A drone's left front half-wing is built round this tube, which also carries its leads. Datum: the shoulder in the root sleeve where the tube stops; mm outboard.

- Sleeve: bore 18.1, mouth at 38.5. An M4 screw enters from below at 18.5, into a tapped ring, 16.6 across, 12 long and with a 10 mm bore for the leads, that is glued into the tube.
- Motor at 186, on two collars at 162 and 210 for a round of 18. Rings 16.6 across stiffen the tube inside them, and are glued from the front through the wall.
- 3 mm pins: from behind at 195 for the motor, from the top at 320 for the wing skin.
- The outer wing starts at 330.5 and needs at least 75 of tube.
- Two 4.3 mm supply leads and a signal lead leave aft at 86, through a 12 mm grommet hole.
- A servo lead leaves on top at 141 and returns at 296, through 9 mm grommet holes.
- Loads: 26 N of forward thrust at the motor; 45 N of lift at 350, at 2.5 times level flight; 10.4 N m of torque.
- 12 a year.

Drawn 7075 tube, 18 mm with a 0.6 mm wall, fits the sleeve with 0.1 mm of play. It takes the 16.6 mm rings with 0.1 mm of glue all round and leaves room for the leads. Sawn to 413 mm, it reaches 82 mm into the outer wing.

The lead holes weaken it most. At the 12 mm hole, thrust makes 26 N x 0.1 m = 2.6 N m, with the hole on the stressed side: about 40 MPa. Lift adds 45 N x 0.264 m = 11.9 N m there, about 63 MPa at the hole's lower edge, which so bears about 105 MPa. At the inner 9 mm hole on top, lift makes 9.4 N m, about 115 MPa. The torque adds 10.4 N m / (2 x 238 mm² x 0.6 mm) = 36 MPa of shear, which together with the 115 MPa counts as about 130 MPa. Yield is near 500 MPa, so there is room for the peaks at the holes' edges.

All holes go through one wall only and are drilled in a jig, because their angles set the wing against the sleeve and the motor against the wing. The pins get 3.1 mm and the root screw 4.1 mm. Glue for the inner rings goes in through 2 mm holes at 162 and 210. The ends' outer edges are broken, and the tube is anodised.

The model, in OpenSCAD:

```openscad
// Left canard tube.
//
// x runs outboard from the drone's middle, so the brief's datum lies at x = 42; y points aft and z up.

$fn = 96;

// The canard: its cross tube and motor
motor_x = 228;
tube_d = 18;
tube_end = 455;
lead_holes = [[128, 12, 90], [183, 9, 0], [338, 9, 0]];  // [x, diameter, angle aft of the top] where leads leave the tube, each through a grommet
clamp_x = 24;
pin = [362, 0];  // [x, angle aft of the top] of the pin that clocks the channel to the tube

tube_wall = 0.6;
tube_start = 42;
root_screw_x = 60.5;
glue_hole = 2;
pin_hole = 3.1;
dowel_x = 9;
edge_break = 0.3;
lug_hole = 4.1;

clamp_xs = [for (way = [1, -1]) motor_x + way * clamp_x];

// x, diameter and angle aft of the top
tube_holes = concat(
    [
        [root_screw_x, lug_hole, 180],
        [pin[0], pin_hole, pin[1]],
        [motor_x + dowel_x, pin_hole, 90]
    ],
    [for (x = clamp_xs) [x, glue_hole, 270]],
    lead_holes
);

// A place on the cross tube's axis whose z axis points so far aft of the top.
module radial(x, angle) {
    translate([x, 0, 0])
        rotate([-angle, 0, 0])
            children();
}

module tube() {
    r = tube_d / 2;
    rotate([90, 0, 90])
        rotate_extrude()
            polygon([
                [r - tube_wall, tube_start],
                [r - edge_break, tube_start],
                [r, tube_start + edge_break],
                [r, tube_end - edge_break],
                [r - edge_break, tube_end],
                [r - tube_wall, tube_end]
            ]);
}

difference() {
    tube();
    for (hole = tube_holes)
        radial(hole[0], hole[2])
            cylinder(d = hole[1], h = tube_d);
}
```
